- Cools one pluggable module of 3.5 W by dry contact through the cage's roof, at most 35 K above air that flows at 2 m/s from front to rear.
- Datum: x from the cage's front face (rearward negative), y from the port's middle, z from the board.
- Roof: z 9.5 to 9.75, with a window 14.4 wide from x -9.8 to -41.2. The part rests on the roof when the port is empty.
- Module: arrives from the front with its top at z 9.05 to 9.25, and must lift the part.
- Spring fingers, 3.4 wide, press down at x -10.6 and -48.3, on a surface at z 11.3 in the empty state. Their frame leaves an opening 16.2 wide and 38 long round x -29.8.
- Two light pipes, 1.92 wide, run the full length at y ±3.1, from z 12.7 to 14.4.
- Next sink: 19 away. Height: z 17.5 at most when lifted.
- 19 g is too heavy; aim for 8 g.
- 300,000 a year.

The module has to lift this part by sliding in, so the boss hangs to z 8.75, below even the lowest module, and has a 40° bevel in front. It is 14 mm wide and 31 mm long, 0.2 mm clear of the window all round.

Copper would weigh about 19 g at this size; aluminium 6063 weighs 6 g. I extrude the section across the port, so base, bevelled boss and twelve fins come in one profile. Left whole, the fins would stand across the air and the light pipes. Saws slit them into six rows of pins, with lanes 2.6 mm wide for the pipes. A mill narrows the boss, and the part is anodised.

The base, 42.6 x 18.4 mm, reaches past the pins at both ends, to give the spring fingers their seats. With about 2,300 mm² in the air and an assumed 60 W/m²K, 3.5 W raises it 25 K, still to be tested.

The part in CadQuery (millimetres):

```python
"""Heat sink. The extrusion, with its fins slit into six rows of pins and its boss narrowed to the roof's window."""

from math import radians, tan
import cadquery as cq

ROOF = 9.75
T = 0.25
CEILING = ROOF - T
LATCH_TIP = -12.8
STOP_X = LATCH_TIP - 29.9
REAR_IN = STOP_X - 10.4
REAR_OUT = REAR_IN - T
SINK_X, SINK_L, SINK_W, SINK_H = -29.8, 42.6, 18.4, 6.5
BASE_TOP, ROOT_Z = 11.3, 11
FINS, FIN_PITCH, FIN_TIP, FIN_ROOT = 12, 3, 1.4, 1.8
ROW_YS, ROW_W = [1.15, 4.95, 7.25], 1.2
BOSS_Z, BOSS_FRONT, BOSS_REAR, BOSS_W = 8.75, -10, -41, 14
BEVEL_ANGLE, BOSS_CHAMFER = 40, 0.15


def sink_profile():
    """Section of the extrusion, which runs across the port: base, bevelled boss, and fins with round tips and roots."""
    top = BOSS_Z + SINK_H
    bevel = (CEILING - BOSS_Z) / tan(radians(BEVEL_ANGLE))
    root_r = (FIN_PITCH - FIN_ROOT) / 2
    rear, front = SINK_X - SINK_L / 2, SINK_X + SINK_L / 2
    profile = cq.Workplane("XZ").polyline([
        (rear, ROOF), (BOSS_REAR, ROOF), (BOSS_REAR, BOSS_Z + BOSS_CHAMFER), (BOSS_REAR + BOSS_CHAMFER, BOSS_Z),
        (BOSS_FRONT - bevel, BOSS_Z), (BOSS_FRONT, CEILING), (BOSS_FRONT, ROOF), (front, ROOF), (front, BASE_TOP),
    ])
    # fins, from the front to the rear
    for i in range(FINS):
        x = SINK_X + ((FINS - 1) / 2 - i) * FIN_PITCH
        foot = (x + FIN_ROOT / 2, ROOT_Z + root_r)
        if i == 0:
            profile = profile.lineTo(x + FIN_ROOT / 2, BASE_TOP).lineTo(*foot)
        else:
            profile = profile.threePointArc((x + FIN_PITCH / 2, ROOT_Z), foot)
        profile = (
            profile.lineTo(x + FIN_TIP / 2, top - FIN_TIP / 2)
            .threePointArc((x, top), (x - FIN_TIP / 2, top - FIN_TIP / 2))
            .lineTo(x - FIN_ROOT / 2, ROOT_Z + root_r)
        )
    return profile.lineTo(x - FIN_ROOT / 2, BASE_TOP).lineTo(rear, BASE_TOP).close()


# base, boss and rows of pins, seen along the port
envelope = (
    cq.Workplane("YZ")
    .moveTo(0, (ROOF + BASE_TOP) / 2).rect(SINK_W, BASE_TOP - ROOF).extrude(REAR_OUT)
    .moveTo(0, (BOSS_Z + ROOF) / 2).rect(BOSS_W, ROOF - BOSS_Z).extrude(REAR_OUT)
    .pushPoints([(side * y, ROOF + SINK_H / 2) for y in ROW_YS for side in (-1, 1)])
    .rect(ROW_W, SINK_H).extrude(REAR_OUT)
)

sink = sink_profile().extrude(SINK_W / 2, both=True).intersect(envelope)

result = sink
```
